A camera with up to 1.7 kg of extra gear rides in this weatherproof case on the side of a tilting head; the left and right sides both need one, 240 a year in all. From the tilt axis at the case's middle, y forward and z up, a flat arm on the inner side brings an O-ring of 31 mm bore round a cable passage on the axis, M4 screws at y = ±76, z = 11 and -35 that reach 6.4 mm past its face, and a 5 mm pin at z = -33 that stands 3 mm proud. Lids at both ends need M3 threads at 40.5 mm to each side and 48.5 mm up and down, add 7 mm of length each and stand 1.5 mm proud with 3 mm rounded edges, the front one has a spigot 68 × 94 mm, and the whole must turn within a radius of 115.5 mm; a breather with an M12 × 1 thread screws into the outer side.

The case is the same section all along, so I have it extruded in aluminium 6063 and sawn to 188 mm. That is 45 m a year from one modest die, against milling each case from solid or sealing the seams of a folded one.

The section is 95 × 110 mm. With its lids the corner sweeps 114.5 mm, just inside the limit.

Most walls are 2.5 mm. The inner wall is 6 mm, because four M4 threads in it carry the case and its camera. They run right through, outside the O-ring, so their screws go in with a thread lock that also seals. The corners hold solid bosses for the lids' M3 threads, 7 mm deep at both ends. Between the bosses the room is 71 × 105 mm, which passes the front lid's spigot.

The ends are faced flat for gaskets. On the inner side I mill a 28 mm port for the leads, inside the O-ring, and a 5.1 mm seat for the pin, 4 mm deep so that it stays blind. The holes are symmetrical front to back, so one piece, turned round, serves both sides. Powder coat finishes it.

The part in build123d (millimetres):

```python
"""Pod body. A length of extrusion along y."""

import functools
from build123d import *

PITCH = {3: 0.5, 4: 0.7, 5: 0.8, 6: 1.0}
LID_THREAD = 7
SIDES = (-1, 1)


def corners(a, b, x=0, y=0):
    return [(x + i * a, y + j * b) for i in SIDES for j in SIDES]


VENT_D = 12
PIN_D = 5
PIN_R = 33
POD_SCREWS = corners(76, 23, 0, -12)
POD_PORT = 28
PIN_SUNK = 4
POD_W, POD_H, POD_L, POD_R, POD_WALL, POD_INNER_WALL, POD_BOSS = 95, 110, 188, 11, 2.5, 6, 5
LID_SCREWS = corners(40.5, 48.5)
VENT_Z = 10
X, Y, Z = Vector(1, 0, 0), Vector(0, 1, 0), Vector(0, 0, 1)


def at(origin, z=Z, x=None):
    """A place with its z axis (and its x axis) along the given ways."""
    return Plane(origin=origin, z_dir=z, x_dir=x if x is not None else (Y if abs(Vector(z).X) > 0.9 else X)).location


def outline(points):
    """A sketch from its corners (x, y) or (x, y, radius)."""
    with BuildSketch() as sketch:
        Polygon(*[p[:2] for p in points], align=None)
        for x, y, *radius in points:
            if radius and radius[0]:
                fillet(sketch.vertices().sort_by_distance((x, y, 0))[0], radius[0])
    return sketch.sketch


def slab(width, length, radius, x=0, y=0):
    with BuildSketch() as sketch:
        with Locations((x, y)):
            RectangleRounded(width, length, radius)
    return sketch.sketch


def turned(outside, bore=None):
    """A body about z from its outside and its bore, each (diameter, z) with z rising."""
    bore = bore or [(0, outside[0][1]), (0, outside[-1][1])]
    with BuildPart() as body:
        with BuildSketch(Plane.XZ):
            Polygon(*[(d / 2, z) for d, z in [*outside, *reversed(bore)]], align=None)
        revolve(axis=Axis.Z)
    return body.part


def core_depth(d, depth):
    """How deep a blind hole is drilled for a thread of this depth."""
    return depth + 2 * PITCH[d]


@functools.cache
def blind_thread(d, depth):
    """The room of a blind tapped hole, below z = 0."""
    return turned([(d - PITCH[d], -core_depth(d, depth)), (d - PITCH[d], -depth), (d, -depth), (d, 0)])


def pod_room(inner_wall=POD_INNER_WALL):
    """The inside of the pod's section, with a screw boss in each corner; the thick wall is at -x."""
    x, y = (v - POD_BOSS for v in LID_SCREWS[-1])
    top = POD_H / 2 - POD_WALL
    side = lambda wall: [(x, -top, 2), (x, -y, 3), (POD_W / 2 - wall, -y, 2), (POD_W / 2 - wall, y, 2), (x, y, 3), (x, top, 2)]
    return outline(side(POD_WALL) + [(-a, -b, r) for a, b, r in side(inner_wall)])


inner = -POD_W / 2
with BuildPart() as pod:
    extrude(Plane.XZ * slab(POD_W, POD_H, POD_R), POD_L / 2, both=True)
    extrude(Plane.XZ * pod_room(), POD_L / 2, both=True, mode=Mode.SUBTRACT)
    for d, deep, places in ((POD_PORT, POD_INNER_WALL, [(0, 0)]), (4, POD_INNER_WALL, POD_SCREWS), (PIN_D + 0.1, PIN_SUNK, [(0, -PIN_R)])):
        with Locations(*[at((inner, y, z), -X) for y, z in places]):
            Hole(d / 2, deep)
    with Locations(at((POD_W / 2, 0, VENT_Z), X)):
        Hole(VENT_D / 2, POD_WALL)
    with Locations(*[at((x, s * POD_L / 2, z), Y * s) for s in SIDES for x, z in LID_SCREWS]):
        add(blind_thread(3, LID_THREAD), mode=Mode.SUBTRACT)

result = pod.part
```
